The canopy of a toy car covers a window in the roof, 16 mm wide and running from y = −53 to −35 mm, and must glow red from two lamps below it (x across from the centre plane, y rearward and z up from one datum in the body). The roof's crown climbs from z = 22.2 at y = −70.5 through 31.4 at −52 and 40.7 at −28 to 44.0 at −16, and falls 2 to 4 mm toward x = ±18.5; it has two wells 4.9 mm across on the centre line, with floors at z = 23.6 (y = −59) and 35.8 (y = −29), each 1.3 mm thick with a 2.6 mm hole that is reached from inside. A fin begins at y = −15.6, the car may fall 900 mm on its roof, and 100,000 are needed a year.

The lamps must shine through and the roof may hit the floor, so I choose red PC, which passes light and is tough. It is injection moulded in a polished cavity. The canopy is a hood with 1.5 mm walls that rises 3 mm above the roof, about 60 mm long and wider toward the rear. Its underside follows the arched roof with a gap of 0.05 mm, so the edge sits close all round. The sides lean 28 degrees and leave the mould easily, and the upper edge is rounded by 2.4 mm, so that a fall meets no sharp corner. PC cracks from sharp notches when it is struck, so inside, the edge under it has a radius of 0.75 mm, half the wall, and the roots of the bosses have one of 0.5 mm.

Two bosses of 4.6 mm reach down into the roof's wells and stand on their floors. They locate the hood and take 2.3 × 6 mm screws from inside, so no screw shows. The screws bite 4.7 mm deep in pilots of 1.95 mm that are 5.3 mm deep. PC bosses crack under lasting stress, so the pilots are about 0.85 × 2.3 = 1.95 mm; at 1.8 mm, 0.78 of the screw, they would be 0.15 mm too tight.

CAD program (build123d, mm):

```python
"""Canopy."""

import functools
import math
from build123d import *

WALL = 1.5
COVE = WALL / 2  # radius of the hood's inner upper edge
ROOT_COVE = 0.5  # radius where a boss meets the hood
DRAFT = 1.0
CUT = Mode.SUBTRACT
SPARE = Mode.PRIVATE
PILOT_D = 1.95  # 0.85 of the screw, for PC
BOSS_D = 4.6
ROOF_ROWS = [(-76, 16.5, 3), (-70.5, 22.2, 3.5), (-63, 26.6, 4), (-52, 31.4, 4.5), (-40, 36.2, 5), (-28, 40.7, 6), (-16, 44, 7), (-2, 45.2, 7.5), (12, 45.2, 7.5), (26, 44.4, 7), (38, 42.4, 7),
             (48.5, 37.8, 6.5), (58, 28.5, 5.5)]  # y, height of the crown, fall to the shoulder
ROOF_ARCH = [(0, 0), (7, 0.04), (13, 0.18), (18.5, 0.55), (24, 1.35)]  # x, share of the fall
CANOPY_PLAN = [(-11.2, -29, 5), (11.2, -29, 5), (16.8, 2, 60), (18, 32, 6), (-18, 32, 6), (-16.8, 2, 60)]  # on the roof's slope
CANOPY_SLOPE = Plane((0, -45, 31.6), x_dir=(1, 0, 0), z_dir=(0, -0.36, 0.93))
CANOPY_H, CANOPY_EDGE, ROOF_SCREWS = 3, 2.4, [(-59, 23.6), (-29, 35.8), (13, 42.4)]  # y and seat of two canopy screws and the fin's


def tan(degrees):
    return math.tan(math.radians(degrees))


def profile(corners, inset=0.0, least=0.2):
    """The sketch of an outline with its corners rounded, moved inward by inset; no radius falls under least."""
    points, edges, ends = [Vector(*c[:2]) for c in corners], [], []
    for k, corner in enumerate(corners):
        come, go = (points[k] - points[k - 1]).normalized(), (points[(k + 1) % len(points)] - points[k]).normalized()
        left_in, left_out = Vector(-come.Y, come.X), Vector(-go.Y, go.X)
        tip = points[k] + (left_in + left_out) * (inset / (1 + left_in.dot(left_out)))
        if len(corner) == 2:
            ends.append((tip, None, tip))
            continue
        turn = math.atan2(come.cross(go).Z, come.dot(go))
        radius = max(corner[2] - math.copysign(1, turn) * inset, least)
        leg = radius * math.tan(abs(turn) / 2)
        ends.append((tip - come * leg, tip + (go - come).normalized() * radius * (1 / math.cos(turn / 2) - 1), tip + go * leg))
    for (start, middle, end), following in zip(ends, ends[1:] + ends[:1]):
        edges += [Edge.make_three_point_arc(start, middle, end)] if middle is not None else []
        edges.append(Edge.make_line(end, following[0]))
    return Face(Wire(edges))


def blend(sections, mode=Mode.ADD):
    """Lofts straight from one sketch to the next; sides that are flat become true planes."""
    solid = loft(sections, ruled=True, mode=SPARE).solid()
    flat = lambda face: face.geom_type == GeomType.BSPLINE and len(face.edges()) == 4 and face.is_planar
    if any(map(flat, solid.faces())):
        solid = Solid(Shell([Face(Wire.make_polygon([e @ 0 for e in f.outer_wire().order_edges()])) if flat(f) else f for f in solid.faces()]))
    return solid if mode == SPARE else add(solid, mode=mode)


def stack(corners, levels, on=Plane.XY, mode=Mode.ADD):
    """Lofts one outline through levels (z, inset)."""
    return blend([on.offset(z) * profile(corners, inset) for z, inset in levels], mode)


def pad(corners, z0, z1, inset=0.0, draft=DRAFT, on=Plane.XY, mode=Mode.ADD):
    """Extrudes an outline from z0, narrowing by its draft toward z1."""
    return stack(corners, [(z0, inset), (z1, inset + abs(z1 - z0) * tan(draft))], on, mode)


@functools.cache
def roof(lift=0.0):
    """All that lies under the shell's roof, raised by lift."""
    sections = []
    for k, (y, crown, fall) in enumerate(ROOF_ROWS):
        before, after = ROOF_ROWS[max(k - 1, 0)], ROOF_ROWS[min(k + 1, len(ROOF_ROWS) - 1)]
        slope = (after[1] - before[1]) / (after[0] - before[0])
        half = [(x, crown - fall * share + lift * math.hypot(1, slope, 2.2 * fall * share / max(x, 1))) for x, share in ROOF_ARCH]
        arch = [Vector(-x, y, z) for x, z in half[:0:-1]] + [Vector(x, y, z) for x, z in half]
        back = [arch[-1], Vector(arch[-1].X, y, 0), Vector(arch[0].X, y, 0), arch[0]]
        sections.append(Wire([Edge.make_spline(arch, parameters=[p.X for p in arch]), *[Edge.make_line(a, b) for a, b in zip(back, back[1:])]]))
    return Solid.make_loft(sections)


def canopy_hood(inset=0.0):
    hood = pad(CANOPY_PLAN, -4.5, 9, inset * 1.15 - 2.2, 28, CANOPY_SLOPE, SPARE) & roof(CANOPY_H - inset)
    return hood.fillet(COVE if inset else CANOPY_EDGE, hood.faces().sort_by(Axis(CANOPY_SLOPE.origin, CANOPY_SLOPE.z_dir))[-1].edges())


def roof_boss(y, z, top):
    """A boss that reaches from a piece on the roof down to its seat in the shell."""
    return (Solid.make_cone(BOSS_D / 2, BOSS_D / 2 + 0.1, 9.5, Plane((0, y, z))) & top) - Solid.make_cylinder(PILOT_D / 2, 5.3, Plane((0, y, z)))


def canopy_bosses():
    return [roof_boss(y, z, roof(CANOPY_H - WALL / 2)) for y, z in ROOF_SCREWS[:2]]


with BuildPart() as canopy:
    add(canopy_hood())
    add(canopy_hood(WALL), mode=CUT)
    add(roof(0.05), mode=CUT)
    add(canopy_bosses())
    ceiling = next(f for f in canopy.faces() if len(f.inner_wires()) == 2)  # the face that both bosses stand on
    fillet([e for root in ceiling.inner_wires() for e in root.edges()], ROOT_COVE)

result = canopy.part
```
